Design the body of a 690 V terminal block with a snap switch; 20,000 a year, V-0, IP20, at most 11 mm thick. Datum: x from the front, y from the closed side, z from the underside.

- **Chassis:** wall at x 44.5, bearing at z 5.2 and 23.2, slotted at z 9.7 to 18; edge x 41.9 to 43.9, top z 32.6; foot pocket x 9 to 19, below z -3.
- **Tiers** at (0, 0), (2.2, 13), (4.4, 26). In each: two 4 mm clamp springs at y 2.8 and 6.9, loops round (17.1, 4.5), inside radius 2.4; a bar 0.8 thick, top z 8.3, edge y 0.85, notched 1.3 x 2 at x 20.9; the lowest, the common bar, ends at x 24.5 with a solder eye. Wires (2.5 mm²) enter at z 9.4, a 0.4 x 2.5 screwdriver at z 2.5.
- **Switch:** lever bore 2.2 at (39.7, 3.3), its nose leaving at z 16, y 6.55 to 8.85; cradle 0.8 thick, y 2.85 to 8.85, from (26.2, 12.2), its V round (33.8, 12.55) and forked 3.4 wide.
- **Leads:** three, 1.6 across, leaving below at x 24.2, 26.95, 29.7, slanted 24 degrees.
- **Cover:** closes y 9 to 9.7; its tongues, 0.6 thick, reach in to y 8.3 between the poles, and its gate clamps the leads at y 2.8.

Wires pull with 50 N.

Everything inside has to go in from one side, so this is an open box. I mould it in PA6 V0, which bends enough for clips and can be welded to a cover. The core forms the open side, one slide forms the front openings, and draft is 0.5 degree.

Two springs of 4 mm, three gaps of 0.1 and two sides of 0.7 set the thickness at 9.7 mm. In each tier a post and rib inside the loops stop overbending. A 1 mm sill stands in the bar's notch; they overlap by 1.85 mm, so a 50 N pull gives 50 / (0.8 x 1.85) = 34 MPa.

Round wire funnels narrow from 3.5 to 2.6 mm. The tool openings start at 3.2 x 3.6, and their roofs fall to lead the blade under the spring. Lead seats are 1.4 wide, to pinch 1.6 mm leads. Six pins of 1.6 mm tie the cover on.

Outside are two ribs, a barbed lug, a foot clip and a hook. The hook's arm strains about 2.4% when lifted 1.4 mm, which I accept for rare use.

CAD program (CadQuery, mm):

```python
"""Block housing."""

import cadquery as cq
from math import atan2, copysign, cos, degrees, radians, sin, tan

DRAFT = 0.5
PLAY = 0.1
THICK, DEPTH, HEIGHT = 9.7, 43, 40.2
WALL, SIDE, RIM, FRONT_RIM, EDGE_R = 1.2, 0.7, 0.7, 2, 0.3
SHEAR = 0.2
COVER_Y = THICK - SIDE
TIER_STEP, TIER_PITCH = 2.2, 13
TIERS = [(i * TIER_STEP, i * TIER_PITCH) for i in range(3)]  # common, NO, NC
LANE_PITCH = 4.1
LANES = [(THICK - LANE_PITCH) / 2, (THICK + LANE_PITCH) / 2]  # two wires a tier
STAIRS = [p for x, z in TIERS[:0:-1] for p in ((x, z + 12.5), (x, z))]
BODY = [(1.8, 0), (DEPTH, 0), (DEPTH, 27), (30.8, 35.4), (30.8, 39.8), (29.6, HEIGHT), (12, HEIGHT), (10.8, 39.1), *STAIRS, (0, 12.5), (0, 9.7)]
CLIP_W, GRIP_POST_W = 6.5, 2.8
HOOK = [(30, 37.6), (40.3, 34.8), (40.5, 29.9), (41.7, 29.9), (41.8, 32.7), (44.3, 32.7), (43.9, 31.3), (46.3, 31.3), (45.9, 36.5),
        (44.9, 41), (43.7, 42.7), (39.9, 42.7), (39.9, 37.6), (39, 37), (30, 39.9)]  # its tooth is undercut, so that a pull draws it home
GRIP_NOTCH = [(38, 37.4), (47, 34.5), (47, 41), (38, 41)]
LUG = [(42.5, 9.9), (51.2, 9.9), (51.2, 10.9), (47.9, 13.5), (45.9, 13.5), (45.9, 11.9), (42.5, 11.9)]
RIB_ZS, RIB_OUT, RIB_H = (5.2, 23.2), 1.5, 2
SHOE = [(9.2, -5.2), (9.7, -6.1), (18.6, -6.1), (18.6, -3.2), (12.3, -3.2)]
SHOE_SLOT = [(11, -5.1), (17.6, -5.1), (17.6, -4.1), (12.6, -4.1)]
KEEL = [(6, 0.5), (8.5, -2.3), (17.4, -2.3), (17.4, -3.7), (18.4, -3.7), (18.4, 0.5)]
KEEL_WEB = [(12.5, -1.8), (12.5, -3.7), (18, -3.7), (18, -1.8)]  # carries the shoe
KEELS = [(KEEL, 3), (KEEL_WEB, 1.8)]  # each with its width
WHEEL_AT, WHEEL_D, WHEEL_HUB_D, WHEEL_DEEP = (24.5, 27), 6.8, 3.2, 0.15  # date wheel
WHEEL_POINTER, WHEEL_TICK, MONTHS = (2.2, 0.6), (0.9, 0.5), 12
FRONT_WALL = 4.6
MOUTH_Z, MOUTH_W, MOUTH_H, MOUTH_DEEP = 9.4, 8.3, 4.2, 1.2  # IEC 60999-1, 0.5 to 2.5 mm2
ENTRY_D, ENTRY_DEEP, GAUGE_D = 3.5, 3.5, 2.6  # room for the insulation, then a funnel to the clamp's window
TOOL_FLOOR, TOOL_W, TOOL_H = 0.9, 3.2, 3.6  # ISO 2380 blade 0.4 x 2.5
TOOL_DEEP, ARCH_W = 2, 2.7  # the roof falls to an arch, which passes the shank and leads the flat tip under the spring
BAR_T = 0.8
BAR_TOP = 8.3
BAR_R = 0.8
BAR_MID = BAR_TOP - BAR_T / 2
FLOOR_Z, ROOF_Z, POCKET_END, END_WALL, CORNER = 0.8, 12.9, 20.4, 1, 2.2
BACKING = [(7.4, ROOF_Z), (5.5, 10.6), (5.3, 8.45)]  # backs the spring's leg when the wire is pulled
POCKET = [(FRONT_WALL, FLOOR_Z), (POCKET_END - CORNER, FLOOR_Z), (POCKET_END, FLOOR_Z + CORNER), (POCKET_END, ROOF_Z), *BACKING,
          (4, 8.45), (2.3, 6.8), (2.3, 5.9), (FRONT_WALL, 5.9)]
TONGUE_H = 0.7
GROOVE_W = 0.8
KNEE_X = 4.9
NICK_X = 6.6
LEDGE_X, LEDGE = 13, (8, 0.6)  # on housing and cover: they hold the bar down against the screwdriver
SILL_H = 2
SPRING_T = 0.6
LOOP_R = 2.4
LOOP_X = 17.1
LOOP_Z = BAR_TOP - BAR_T - SPRING_T - LOOP_R
WINDOW_W = 2.5
POST_AT, POST_D, STOP_RIB_AT, STOP_RIB_W = (LOOP_X - 0.5, 5.75), 2, (10.2, 3.85), 1.2
SWITCH_Y = 5.85
SWITCH_W = 6
FORK_W = 3.4
FULCRUM = (33.8, 12)
BLADE_T = 0.5
CRADLE = [5.6, (-35, BAR_R), 0.8, (90, BAR_R), 0.9]  # the blade's rounded feet rock in its V
SADDLE_T = 0.8
HOOD_X, HOOD_Z, HOOD_FOOT, HOOD_T = 24.9, 10, 5, 0.8  # a wall round the common bar's eye, which also holds the cradle's end
PIVOT = (39.7, 3.3)
PIVOT_D = 2
LEVER_Y = 0.85
LEVER_W = 8
NOSE_W = 2.3
NOSE_AT = 13.2
NOSE_H = 2.2
LEVER_STOP, LEVER_STOP_W = (34.6, 15.6), 1.6
PIN_D = 1.6  # pins that weld the posts to the cover
POSTS = [PIVOT, (27.7, 37), (39.8, 21.5)]
PINS = [*[(x + POST_AT[0], z + POST_AT[1]) for x, z in TIERS], *POSTS]
LEAD_Y = 2.1
EXIT_XS, EXIT_SLANT, SEAT_W, GATE_W = [24.2 + 2.75 * i for i in range(3)], 24, 1.4, 9.6
CLAMP_Y = LEAD_Y + SEAT_W / 2


def toward(angle):
    return cq.Vector(cos(radians(angle)), sin(radians(angle)))


def rectangle(x, z, width, height):
    """Corners of a rectangle, from its low corner."""
    return [(x, z), (x + width, z), (x + width, z + height), (x, z + height)]


def outline(points, y, radius=EDGE_R, inset=0):
    """A side profile at y, set in by so much; its rounded corners keep their centres."""
    points = [cq.Vector(*p) for p in points]
    sides = list(zip(points, points[1:] + points[:1]))
    turn = copysign(1, sum(a.cross(b).z for a, b in sides))
    ways = [(b - a).normalized() for a, b in sides]
    inward = [cq.Vector(-way.y, way.x) * turn for way in ways]
    sketch = cq.Workplane("XZ", origin=(0, y, 0))
    for i, corner in enumerate(points):
        before, after = inward[i - 1], inward[i]
        miter = (before + after) * (1 / (1 + before.dot(after)))
        if radius:
            reach = copysign(radius, before.cross(after).z * turn)  # negative in a hollow corner
            centre = corner + miter * reach
            start = centre - before * (reach - inset)
        else:
            start = corner + miter * inset
        sketch = sketch.lineTo(start.x, start.y) if i else sketch.moveTo(start.x, start.y)
        if radius:
            middle = centre - (before + after).normalized() * (reach - inset)
            end = centre - after * (reach - inset)
            sketch = sketch.threePointArc((middle.x, middle.y), (end.x, end.y))
    return sketch.close()


def lean(y_wide, y_narrow, draft=DRAFT):
    return abs(y_wide - y_narrow) * tan(radians(draft))


def drafted(points, y_wide, y_narrow, radius=EDGE_R, draft=DRAFT, inset=0):
    """A side profile drawn out across the piece, narrowing by the draft."""
    wide = outline(points, y_wide, radius, inset).val()
    narrow = outline(points, y_narrow, radius, inset + lean(y_wide, y_narrow, draft)).val()
    return cq.Workplane(obj=cq.Solid.makeLoft([wide, narrow], True))


def post(place, d, y_wide, y_narrow, draft=DRAFT):
    cone = cq.Solid.makeCone(
        d / 2,
        d / 2 - lean(y_wide, y_narrow, draft),
        abs(y_wide - y_narrow),
        cq.Vector(place[0], y_wide, place[1]),
        cq.Vector(0, y_narrow - y_wide, 0),
    )
    return cq.Workplane(obj=cone)


def link(a, b, width, y_wide, y_narrow):
    a, b = cq.Vector(*a), cq.Vector(*b)
    run, middle = b - a, (a + b) * 0.5
    angle = degrees(atan2(run.y, run.x))
    slots = [
        cq.Workplane("XZ", origin=(middle.x, y, middle.y)).slot2D(run.Length + w, w, angle).val()
        for y, w in ((y_wide, width), (y_narrow, width - 2 * lean(y_wide, y_narrow)))
    ]
    return cq.Workplane(obj=cq.Solid.makeLoft(slots, True))


def last_bend(thickness, steps):
    """The centre of a bent strip's last bend: each step is a straight length, or a bend (angle, inside radius)."""
    end, heading, centre = cq.Vector(0, 0), 0, None
    for step in steps:
        if isinstance(step, tuple):
            reach = copysign(step[1] + thickness / 2, step[0])
            centre = end + toward(heading + 90) * reach
            heading += step[0]
            end = centre - toward(heading + 90) * reach
        else:
            end = end + toward(heading) * step
    return centre


def block_outside():
    clips = drafted(HOOK, THICK, 0).union(drafted(LUG, THICK, 0))
    clips = clips.intersect(cq.Workplane("XY").box(60, CLIP_W, 60, centered=False))
    clips = clips.cut(drafted(GRIP_NOTCH, CLIP_W, GRIP_POST_W))
    block = drafted(BODY, THICK, 0)
    for z in RIB_ZS:
        block = block.union(drafted(rectangle(DEPTH - RIB_OUT, z - RIB_H / 2, 2 * RIB_OUT, RIB_H), THICK, 0, 0.7))
    block = block.union(clips)
    block = block.union(drafted(SHOE, THICK, 0).cut(drafted(SHOE_SLOT, THICK, 0, draft=-DRAFT)))
    for keel, width in KEELS:
        block = block.union(outline(keel, THICK / 2).extrude(width / 2, both=True))
    # date wheel
    wheel = cq.Workplane("XZ", origin=(WHEEL_AT[0], 0, WHEEL_AT[1]))
    dial = (
        wheel.circle(WHEEL_D / 2)
        .circle(WHEEL_HUB_D / 2)
        .polarArray((WHEEL_D + WHEEL_HUB_D) / 4, 0, 360, MONTHS)
        .rect(*WHEEL_TICK)
        .extrude(-WHEEL_DEEP)
    )
    pointer = cq.Workplane("XZ", origin=(WHEEL_AT[0], 0, WHEEL_AT[1])).slot2D(*WHEEL_POINTER, 60).extrude(-WHEEL_DEEP)
    return block.cut(dial).cut(pointer)


def front_openings():
    """The wire and tool openings of the lowest tier."""
    gauge_z, arch_z = BAR_TOP + WINDOW_W / 2, TOOL_FLOOR + ARCH_W / 2
    entry = [
        cq.Workplane("YZ", origin=(x, 0, z)).circle(d / 2).val()
        for x, z, d in ((MOUTH_DEEP, MOUTH_Z, ENTRY_D + PLAY), (ENTRY_DEEP, MOUTH_Z, ENTRY_D),
                        (KNEE_X, gauge_z, GAUGE_D + PLAY), (NICK_X, gauge_z, GAUGE_D))
    ]
    tool = [
        cq.Workplane("YZ", origin=(x, 0, TOOL_FLOOR + height / 2)).rect(TOOL_W - x / 50, height - x / 50).val()
        for x, height in ((0, TOOL_H), (TOOL_DEEP, TOOL_H), (KNEE_X, ARCH_W / 2))
    ]
    arch = cq.Workplane("YZ", origin=(0, 0, arch_z + PLAY / 2)).circle(ARCH_W / 2).extrude(KNEE_X, taper=DRAFT)
    lane = arch.union(cq.Workplane(obj=cq.Solid.makeLoft(tool, True))).union(cq.Workplane(obj=cq.Solid.makeLoft(entry, True)))
    openings = cq.Workplane("YZ", origin=(0, THICK / 2, MOUTH_Z)).slot2D(MOUTH_W, MOUTH_H).extrude(MOUTH_DEEP, taper=10)
    for y in LANES:
        openings = openings.union(lane.translate((0, y, 0)))
    return openings


def partition(x, z, out=0, top=TIER_PITCH):
    """The outer face of the floor and end wall of the tier at x, z, set out by so much."""
    under, end = z + ROOF_Z - TIER_PITCH - out, x + POCKET_END + END_WALL + out
    bevel = CORNER + (FLOOR_Z + END_WALL) / 3 + out * (1 - tan(radians(22.5)))
    return [(x + FRONT_RIM + PLAY, under), (end - bevel, under), (end, under + bevel), (end, z + top)]


def seams(inner, outer):
    """A band along each of the two partitions, from the front rim to the bar."""
    return [partition(x, z, outer, LOOP_Z + LOOP_R) + partition(x, z, inner, LOOP_Z + LOOP_R)[::-1] for x, z in TIERS[1:]]


def hood(inner, outer):
    """A band from the lowest partition round the common bar's eye."""
    inside, outside = ([(POCKET_END + d, ROOF_Z), (POCKET_END + d, HOOD_Z + d), (HOOD_X + d, HOOD_Z + d), (HOOD_X + d, HOOD_FOOT)] for d in (inner, outer))
    return inside + outside[::-1]


def cover_rebate():
    """The block's outline, set in by the rim, and by the front rim behind the tiers."""
    steps = [p for (x0, _), (x1, z) in zip(TIERS, TIERS[1:]) for p in ((x0 + FRONT_RIM, z - RIM), (x1 + FRONT_RIM, z - RIM))]
    behind = [(DEPTH, 0), (FRONT_RIM, 0), *steps, (TIERS[2][0] + FRONT_RIM, HEIGHT), (DEPTH, HEIGHT)]
    return drafted(BODY, THICK, COVER_Y, 0, inset=RIM).intersect(drafted(behind, THICK, COVER_Y, 0))


def switch_room():
    room = drafted(BODY, THICK, SIDE, 0, inset=WALL)
    walls = [
        rectangle(0, 0, POCKET_END + END_WALL, HEIGHT),
        *[[*partition(x, z, top=HEIGHT), (0, HEIGHT)] for x, z in TIERS[1:]],
        hood(0, HOOD_T),
        rectangle(HOOD_X, CRADLE_START.y - 2 * HOOD_T, 2 * HOOD_T + PLAY, 4 * HOOD_T),  # jaws for the cradle's end
    ]
    for wall in walls:
        room = room.cut(drafted(wall, THICK, SIDE, 0, -DRAFT))
    grip = rectangle(CRADLE_START.x - PLAY, CRADLE_START.y - BAR_T / 2 - PLAY, HOOD_T, BAR_T + 2 * PLAY)
    return room.union(drafted(grip, THICK, SIDE, 0))


def saddle():
    """The seat under one of the cradle's prongs."""
    place, y_free = (V_CENTRE.x, V_CENTRE.y), SWITCH_Y - FORK_W / 2
    middle_d = 2 * (BAR_R + BAR_T) + SADDLE_T + PLAY / 2
    ends = [V_CENTRE + toward(angle) * 6 for angle in (235, 335)]
    sector = [place, *[(end.x, end.y) for end in ends]]
    return (
        post(place, middle_d + SADDLE_T, SIDE, y_free)
        .cut(post(place, middle_d - SADDLE_T, SIDE, y_free, -DRAFT))
        .intersect(drafted(sector, SIDE, y_free, 0))
    )


V_CENTRE = cq.Vector(*FULCRUM) + cq.Vector(0, BAR_R - BLADE_T / 2)
CRADLE_START = V_CENTRE - last_bend(BAR_T, CRADLE)

housing = block_outside().cut(cover_rebate()).cut(switch_room())

pocket = drafted(POCKET, THICK, SIDE)
bar_slot = drafted(rectangle(POCKET_END - 0.3, BAR_MID - (BAR_T + 0.3) / 2, END_WALL + 0.6, BAR_T + 0.3), THICK, SIDE + SILL_H, 0)
openings = front_openings()
# A post locates the loops, and its rib stops their opening
loop_post = post(POST_AT, POST_D, SIDE, COVER_Y).union(link(POST_AT, STOP_RIB_AT, STOP_RIB_W, SIDE, COVER_Y))
ledge = drafted(rectangle(LEDGE_X - LEDGE[0] / 2, BAR_TOP + PLAY, *LEDGE), SIDE, 2 * SIDE, 0)
for x, z in TIERS:
    for hollow in (pocket, bar_slot, openings):
        housing = housing.cut(hollow.translate((x, 0, z)))
    for part in (loop_post, ledge):
        housing = housing.union(part.translate((x, 0, z)))

for groove in (*seams(0, GROOVE_W), hood(-GROOVE_W, 0)):
    housing = housing.cut(drafted(groove, THICK, COVER_Y - TONGUE_H - SHEAR, 0))

# The cradle's saddle, the rib that guides the blade and stops the lever, the lever's pivot and the cover's pins
housing = housing.union(saddle())
housing = housing.union(link((FULCRUM[0], FULCRUM[1] - BAR_T), LEVER_STOP, LEVER_STOP_W, SIDE, SWITCH_Y - SWITCH_W / 2 - PLAY))
for place in POSTS:
    housing = housing.union(post(place, PIVOT_D, SIDE, COVER_Y))
housing = housing.union(cq.Workplane("XZ", origin=(0, THICK, 0)).pushPoints(PINS).circle(PIN_D / 2).extrude(SIDE))

# for the lever's nose
window = rectangle(DEPTH - WALL - 0.3, PIVOT[1] + NOSE_AT - 0.3 - (NOSE_H + 0.9) / 2, WALL + 0.6, NOSE_H + 0.9)
housing = housing.cut(drafted(window, THICK, LEVER_Y + LEVER_W - NOSE_W - 3 * PLAY, 0))

lead_gate = rectangle(EXIT_XS[1] - GATE_W / 2, -PLAY / 2, GATE_W, WALL + 0.2)
housing = housing.cut(drafted(lead_gate, THICK, CLAMP_Y, 0))
for x in EXIT_XS:  # seats that pinch the leads
    seat = cq.Workplane(cq.Plane(cq.Location((x, CLAMP_Y, WALL / 2), (0, -EXIT_SLANT, 0))))
    housing = housing.cut(seat.slot2D(2 * SEAT_W, SEAT_W, 90).extrude(WALL, both=True))

result = housing
```
